The top of a small drone gets a glossy plate, fixed for good. Datum: the highest point of the top; x aft; mm.

1. It lies on a sphere of radius 120 that falls away from the datum.
2. Four round holes locate it: diameter 1.8, at x ±10, y ±10.3, open below, with their lower ends 2.3 below the datum.
3. It hides two openings in the roof, x ±7.3, y 8 to 12.6 on either side.
4. It leaves free a raised hood: radius 4.8 about x −5.2, running forward ±4.8 wide to x −11, then flaring to ±7.5 at x −15.
5. It leaves free a raised key surround of radius 5.6 about x 12.4.
6. The top ends at x ±14.9, y ±16.2.
7. No fastener shows. 200,000 are needed a year.

Gloss comes straight from a polished mould cavity, so the panel is moulded in ABS, which also takes cement well. The mould parts on the same 120 mm sphere that the panel lies on, so its underside follows the roof.

The raised hood and key surround cut into the plate from front and back, which makes it an H. It keeps about 1.8 mm from the round of the hood and 1.5 mm from the surround. At 26.5 × 27.6 mm it covers both openings and stays inside the edge of the top.

It is 1 mm thick, with its upper edge rounded by 0.6 mm. Four 1.7 mm pegs enter the 1.8 mm holes with 0.1 mm of play for cement, and a 0.3 mm lead-in helps the worker find all four at once. Solid pegs would be 1.7 times as thick as the plate and leave sink marks in the gloss above them. So each peg has a 0.8 mm bore from its tip to the level of the plate's underside, 1.4 mm deep, which leaves it a wall of 0.45 mm, a little under half the plate's thickness.

CAD program (build123d, mm):

```python
"""Panel. z = 0 lies 21.4 mm below the brief's datum; x and y are measured from the datum."""

import math
from build123d import *

TOP, CROWN_R = 21.4, 120
DISC_X = -5.2
PANEL_T = 1
PANEL_PEGS = [(x, y) for x in (-10, 10) for y in (-10.3, 10.3)]
PANEL_PEG_D, PANEL_PEG_Z = 1.8, 19.1
PEG_BORE_D = 0.8  # cores the pegs, so that the gloss above them doesn't sink
PLAY = 0.1  # of the cemented pegs in their holes, on the diameter
BUTTON_X = 12.4


def tan(degrees):
    return math.tan(math.radians(degrees))


def polar(r, degrees):
    return Vector(r * math.cos(math.radians(degrees)), r * math.sin(math.radians(degrees)))


PANEL = [(9.9, 10.5, 3.3), (-9.7, 10.2, 3.6), (DISC_X, 0, -6.6), (-9.7, -10.2, 3.6), (9.9, -10.5, 3.3), (BUTTON_X, 0, -7.1)]


def outline(rounds, z, grow=0.0):
    """The face inside those circles and their tangents at height z, grown all round."""
    rounds = [(Vector(x, y), r + grow) for x, y, r in rounds]
    runs = []
    for (a, ra), (b, rb) in zip(rounds, rounds[1:] + rounds[:1]):
        out = polar(1, math.degrees(math.atan2((b - a).Y, (b - a).X) - math.acos((ra - rb) / (b - a).length)))
        runs.append((a + out * ra, b + out * rb))
    with BuildSketch(Plane.XY.offset(z)) as face:
        with BuildLine():
            for (start, end), (onward, _) in zip(runs, runs[1:] + runs[:1]):
                Line(start, end)
                TangentArc(end, onward, tangent=end - start)
        make_face()
    return face.sketch


def drafted(rounds, z0, z1, draft, grow=0.0):
    """An outline drawn from z0 to z1, narrowing by the draft."""
    with BuildPart() as solid:
        loft([outline(rounds, z0, grow), outline(rounds, z1, grow - abs(z1 - z0) * tan(draft))], ruled=True)
    return solid.part


def turned(*profile, arc=360):
    """Points (r, z) revolved about z; less than a turn lies evenly about +x."""
    with BuildPart() as solid:
        with BuildSketch(Plane.XZ.rotated((0, 0, -arc / 2))):
            with BuildLine():
                Polyline(*profile, close=True)
            make_face()
        revolve(axis=Axis.Z, revolution_arc=arc)
    return solid.part


def peg(d, z0, z1, draft=0.0, lead=0.0):
    """A round pin from its root at z0 to its tip at z1, with a lead-in there."""
    tip, back = d / 2 - abs(z1 - z0) * tan(draft), math.copysign(lead, z1 - z0)
    return turned((0, z0), (d / 2, z0), *([(tip, z1 - back)] if lead else []), (tip - lead, z1), (0, z1))


def crown(rise=0.0):
    """The sphere that the top follows, or one that much above it."""
    with BuildPart() as ball:
        with Locations((0, 0, TOP - CROWN_R)):
            Sphere(CROWN_R + rise, rotation=(0, 90, 0))
    return ball.part


def crown_z(r, rise=0.0):
    return TOP - CROWN_R + math.sqrt((CROWN_R + rise) ** 2 - r * r)


def crowned(solid, rise, edge=0.0):
    """The solid cut off at the crown, its top edge rounded."""
    with BuildPart() as cut:
        add(solid)
        add(crown(rise), mode=Mode.INTERSECT)
        if edge:
            fillet(cut.faces().filter_by(GeomType.SPHERE)[0].edges(), edge)
    return cut.part


with BuildPart() as panel:
    add(crowned(drafted(PANEL, TOP - 2, TOP + 2, 3, 0.06), PANEL_T, 0.6))
    add(crown(), mode=Mode.SUBTRACT)
    with Locations(*PANEL_PEGS):
        add(peg(PANEL_PEG_D - PLAY, crown_z(math.hypot(*PANEL_PEGS[0]), PANEL_T / 2), PANEL_PEG_Z, lead=0.3))
        add(peg(PEG_BORE_D, PANEL_PEG_Z, crown_z(math.hypot(*PANEL_PEGS[0]))), mode=Mode.SUBTRACT)  # up to the plate's underside

result = panel.part
```
